At the centre of a robot arm's turning base, a fixed core carries the inner ring of a 35 x 47 x 7 mm ball bearing and holds a servo's horn still. Heights count from the core's underside, which rests on spacers. The ring lies from 2.5 to 9.5 mm, and its end face reaches out to 38.6 mm diameter, where the shield begins. A clamp plate presses on the ring from above; its six M3 threads lie on a 28 mm circle at 0, 45, 135, 180, 225 and 315 degrees, and their screws come from below. The horn is 20 mm across and 2.6 mm thick, its lower face at 5.4 mm, with four M3 threads on a 14 mm circle at 0, 90, 180 and 270 degrees. Its centre screw has a 5.5 mm head and is driven from below. The servo stalls at 2.5 N m. Yearly need: 1,000.

Bearing seat, shoulder and horn pocket must share one axis, so I turn them in one chucking from 6061-T6 bar and drill the holes afterwards in a jig.

The flange is 38.6 mm across and 2.5 mm high: it supports the ring's whole face and stays off the shield. The seat is 35.01 mm, a light press. The body ends at 9.3 mm, 0.2 mm under the ring's top, so the clamp grips the ring and not the hub.

A 20.05 mm pocket centres the horn. Its 5.4 mm floor lets an M3 x 8 screw from below fill the horn's 2.6 mm of thread exactly. At stall each of the four screws carries 2.5 / (4 x 0.007) = 89 N. The 6.5 mm bore passes the centre screw's head. Between pocket and seat, the clamp's 3.2 mm holes leave 1.9 mm of metal outside and 2.4 mm inside.

The model, in CadQuery:

```python
"""Hub. Carries the inner ring of the 6807 bearing and centres the base servo's horn"""

import math
import cadquery as cq

M2, M25, M3, M4 = 2, 2.5, 3, 4  # tapped holes; in 2 mm sheet, which strips first, M3 takes 0.4 N m and M4 0.7 N m
FREE = {M2: 2.2, M25: 2.7, M3: 3.2, M4: 4.3}  # clearance holes
SLEW_BORE = 35
SLEW_W = 7
PRESS = 0.01
SLEW_FIT = SLEW_BORE + PRESS
SERVO_EAR = 2.5
SERVO_SHAFT = 17
HORN_D = 20
HORN_T = 2.6
HORN_CIRCLE = 14
HORN_FACE = SERVO_SHAFT + HORN_T
HORN_PLAY = 0.05  # of a horn's rim or hub in the bore that centres it
BASE_H = 20
HUB_POST = 3
HUB_Z = BASE_H + HUB_POST
HUB_FLANGE = (38.6, 2.5)  # diameter, height
HUB_POCKET = HORN_D + HORN_PLAY
HUB_BORE = 6.5
HUB_CIRCLE = 28
SLEW_Z = HUB_Z + HUB_FLANGE[1]
SLEW_TOP = SLEW_Z + SLEW_W
SHELF_TOP = 45.5
BASE_SERVO_Z = SHELF_TOP + SERVO_EAR
HUB_H, HUB_CHAMFER = SLEW_TOP - 0.2 - HUB_Z, 0.5  # ends under the inner ring's face, so that the clamp grips the ring
HUB_FLOOR = BASE_SERVO_Z - HORN_FACE - HUB_Z


def step(origin, angle, along, across=0):
    """The point that lies along and across a line through origin at that angle."""
    c, s = math.cos(math.radians(angle)), math.sin(math.radians(angle))
    return (origin[0] + along * c - across * s, origin[1] + along * s + across * c)


def ring_of(diameter, count, start=0, centre=(0, 0)):
    return [step(centre, start + 360 * k / count, diameter / 2) for k in range(count)]


HUB_SCREWS, CLAMP_SCREWS = ring_of(HUB_CIRCLE, 4, 45), ring_of(HUB_CIRCLE, 2)  # the two hold hub, bearing and clamp together off the base
HORN_HOLES = ring_of(HORN_CIRCLE, 4)

flange, top, seat = HUB_FLANGE[1], HUB_H, HUB_FLOOR
hub = (
    cq.Workplane("XZ")
    .polyline([(HUB_BORE / 2, 0), (HUB_FLANGE[0] / 2, 0), (HUB_FLANGE[0] / 2, flange), (SLEW_FIT / 2, flange), (SLEW_FIT / 2, top),
               (HUB_POCKET / 2, top), (HUB_POCKET / 2, seat), (HUB_BORE / 2, seat)])
    .close()
    .revolve(360, (0, 0, 0), (0, 1, 0))
    .faces(">Z").edges().chamfer(HUB_CHAMFER)
)
holes = (
    cq.Workplane("XY")
    .pushPoints(HUB_SCREWS + CLAMP_SCREWS + HORN_HOLES)
    .circle(FREE[M3] / 2)
    .extrude(top)
)

result = hub.cut(holes)
```
